Cooling water leaves a diesel's head at the front and passes a thermostat on its way to the radiator. This housing joins the two. Zero is the 20 mm water outlet in the head's front face; x forward, y toward the exhaust side, z up, in mm.

- M8 threads in the head at y, z = (-47, 9) and (25, -20).
- The radiator outlet piece stands on a level joint at z = 68, centred on x, y = (32, -29). Its two M8 bolts are at (9.1, 33.8) and (-9.1, -33.8) from that centre.
- The thermostat hangs in this joint: flange 43.8 across and 2 thick, body 28 across, reaching 20 down.
- While it is shut, water must leave below it by a bypass: an M16 × 1.5 hose tail at (36.6, -55, 31), pointing to -y.
- Fan blades turn from x = 94.
- Water at 1 bar, up to about 100 °C; 3,000 a year.

The passage has to turn from forward to upward and lean sideways on the way, which a straight die core can't follow. So the housing is a sand casting in A356 with one core, faced on both flanges.

The duct keeps the outlet's 20 mm bore, with 5 mm walls. Its centre line reaches 32 mm forward, where it has turned up and across to the thermostat. There it opens into a chamber 40 mm wide and 26 mm deep, room for the 28 mm body and for water round it. A 44 mm recess, 2 mm deep, sinks the thermostat's flange level with the joint.

The bypass boss meets the duct below the thermostat, so water always has a way out. It is tapped M16 × 1.5 and drilled on at 10 mm.

The head flange is 8 mm thick and reaches out to its two screws. The top flange is 14 mm thick for the M8 threads. Nothing passes x = 61, well behind the fan.

CAD program (FreeCAD, mm):

```python
"""Thermostat housing. The brief's zero, the water outlet in the head's front face, lies at (230, 67, 66) here."""

import FreeCAD as App
import Part
from FreeCAD import Vector
from math import acos, atan2, cos, degrees, hypot, radians, sin, tan

THREAD = {8: 1.25, 16: 1.5}  # pitches


def tap_drill(d):
    return round(d - THREAD[d] + 0.01, 1)


def tap(at, direction, d, depth):
    """A tap drill goes three pitches deeper than its thread."""
    drill = Part.makeCylinder(tap_drill(d) / 2, depth + 3 * THREAD[d], at, direction)
    return drill.fuse(Part.makeCylinder(d / 2, depth, at, direction))


def cone(at, length, d, draft):
    """A round bar that starts with diameter d, goes down and narrows by the draft."""
    return Part.makeCone(
        d / 2, d / 2 - length * tan(radians(draft)), length, at, Vector(0, 0, -1))


def polar(r, angle, centre=(0, 0)):
    return centre[0] + r * cos(radians(angle)), centre[1] + r * sin(radians(angle))


def band(circles, thickness):
    """A plate with the outline of a band laid anticlockwise round circles (u, v, r)."""
    runs = []
    for (ua, va, ra), (ub, vb, rb) in zip(circles, circles[1:] + circles[:1]):
        du, dv = ub - ua, vb - va
        out = degrees(atan2(dv, du) - acos((ra - rb) / hypot(du, dv)))
        runs.append((out, (ua, va, ra), (ub, vb, rb)))
    out, (u, v, r), _ = runs[0]
    start = Vector(*polar(r, out, (u, v)), 0)
    edges = []
    for (out, _, (u, v, r)), (after, _, _) in zip(runs, runs[1:] + runs[:1]):
        middle = out + (after - out) % 360 / 2
        a, b, c = [Vector(*polar(r, angle, (u, v)), 0) for angle in (out, middle, after)]
        edges += [Part.LineSegment(start, a).toShape(), Part.Arc(a, b, c).toShape()]
        start = c
    return Part.Face(Part.Wire(edges)).extrude(Vector(0, 0, thickness))


END = 230
PLATE = 8.6
FRONT = END + PLATE
WATER_OUTLET = (67, 66)
THERMO_BOLTS = [(20, 75), (92, 46)]
BYPASS_IN = Vector(FRONT + 28, 12, 97)
THERMOSTAT = (262, 38)
THERMO_TOP = 134
OUTLET_BOLTS = [polar(35, a) for a in (75, 255)]
OUTLET_FLANGE = [(*OUTLET_BOLTS[0], 9), (0, 0, 29), (*OUTLET_BOLTS[1], 9), (0, 0, 29)]
BEND = 18

X = Vector(1, 0, 0)
Y = Vector(0, 1, 0)
DOWN = Vector(0, 0, -1)

# The duct runs in from the end face, then bends up to the thermostat
duct_start = Vector(END, *WATER_OUTLET)
run = THERMOSTAT[0] - END
dy, dz = THERMOSTAT[1] - WATER_OUTLET[0], 112 - WATER_OUTLET[1]
rise = hypot(dy, dz)


def duct_point(along, up):
    return duct_start + Vector(along, up * dy / rise, up * dz / rise)


bend_start = duct_point(run - BEND, 0)
bend_middle = duct_point(run - BEND + BEND * sin(radians(45)), BEND - BEND * cos(radians(45)))
bend_end = duct_point(run, BEND)
duct = Part.Wire([
    Part.LineSegment(duct_start, bend_start).toShape(),
    Part.Arc(bend_start, bend_middle, bend_end).toShape(),
    Part.LineSegment(bend_end, duct_point(run, rise)).toShape(),
])


def tube(d):
    profile = Part.Wire(Part.Circle(duct_start, X, d / 2).toShape())
    return duct.makePipeShell([profile], True, False)


top = Vector(*THERMOSTAT, THERMO_TOP)

# Casting
end_flange = band([(*THERMO_BOLTS[0], 9), (*THERMO_BOLTS[1], 9), (*WATER_OUTLET, 17)], 8)
# Stand the flange up: its u runs along y, its v along z
end_flange.Placement = App.Placement(Vector(END, 0, 0), App.Rotation(Vector(1, 1, 1), 120))
outlet_flange = band(OUTLET_FLANGE, 14)
outlet_flange.translate(Vector(*THERMOSTAT, THERMO_TOP - 14))
bypass_boss = Part.makeCylinder(25 / 2, 34, BYPASS_IN, Y)

housing = (
    end_flange
    .fuse(tube(30))
    .fuse(cone(top, 32, 56, 8))
    .fuse(outlet_flange)
    .fuse(bypass_boss)
    .removeSplitter()
    .cut(tube(20))
    .cut(cone(top, 26, 40, 4))
)

# Bolt holes in the end flange
for y, z in THERMO_BOLTS:
    housing = housing.cut(Part.makeCylinder(9 / 2, 10, Vector(END, y, z), X))

# Thermostat seat and the outlet's threads
housing = housing.cut(Part.makeCylinder(44 / 2, 2, top, DOWN))
for x, y in OUTLET_BOLTS:
    housing = housing.cut(tap(top + Vector(x, y, 0), DOWN, 8, 17))

# Bypass port
housing = housing.cut(tap(BYPASS_IN, Y, 16, 12))
housing = housing.cut(Part.makeCylinder(10 / 2, 34, BYPASS_IN, Y))

result = housing.removeSplitter()
Part.show(result)
```
